Thirty-eight joints of a hand exoskeleton have two aluminium side plates, each 2 mm thick with a 2 mm hole, and between them a link with a plain bush of 3.04 mm bore and 6 mm length. The pin must hold the plates parallel and as close as the bush allows without pinching it, let the link swing through 55°, or through 40° four times a second, and stay put in the plates without standing out beyond their outer faces. The worst joint carries 105 N across the bush, hands bring some sweat, and 760 are needed a year.

I let the pin do the spacing as well as the turning. A body 6.1 mm long leaves the 6 mm bush 0.1 mm of end play, and its shoulders, nearly half a millimetre wide, set both plates square. At 2.97 mm the body runs with 0.07 mm of play in the bore.

The ends are 2.025 mm, a press fit in the 2 mm holes, so nothing else has to hold the joint. Each is exactly 2 mm long and lies flush. A 0.2 mm chamfer starts it in its hole.

At 105 N each end shears at 52 / 3.2 mm² = 16 MPa. Taken as built in at the plates, it bends at 105 × 6.1 / 12 = 53 N mm, or 65 MPa. That's easy for 303 stainless, which also stands some sweat and turns cleanly. At 760 a year it's bar work for a lathe.

CAD program (CadQuery, mm):

```python
"""Pivot pin."""

import cadquery as cq

PLATE_T = 2
PLATE_GAP = 6.1
DOWEL_D = 2
PIN_PRESS = 0.025
PIN_BODY = 2.97
PIN_CHAMFER = 0.2
PIN_END = DOWEL_D + PIN_PRESS
STACK = PLATE_GAP + 2 * PLATE_T

body = PIN_BODY
reach = PLATE_T

ends = (
    cq.Workplane("XY")
    .workplane(offset=-STACK / 2)
    .circle(PIN_END / 2)
    .extrude(PLATE_T + PLATE_GAP + reach)
)

pin = (
    cq.Workplane("XY")
    .cylinder(PLATE_GAP, body / 2)
    .union(ends)
    .faces("<Z or >Z")
    .edges()
    .chamfer(PIN_CHAMFER)
)

result = pin
```
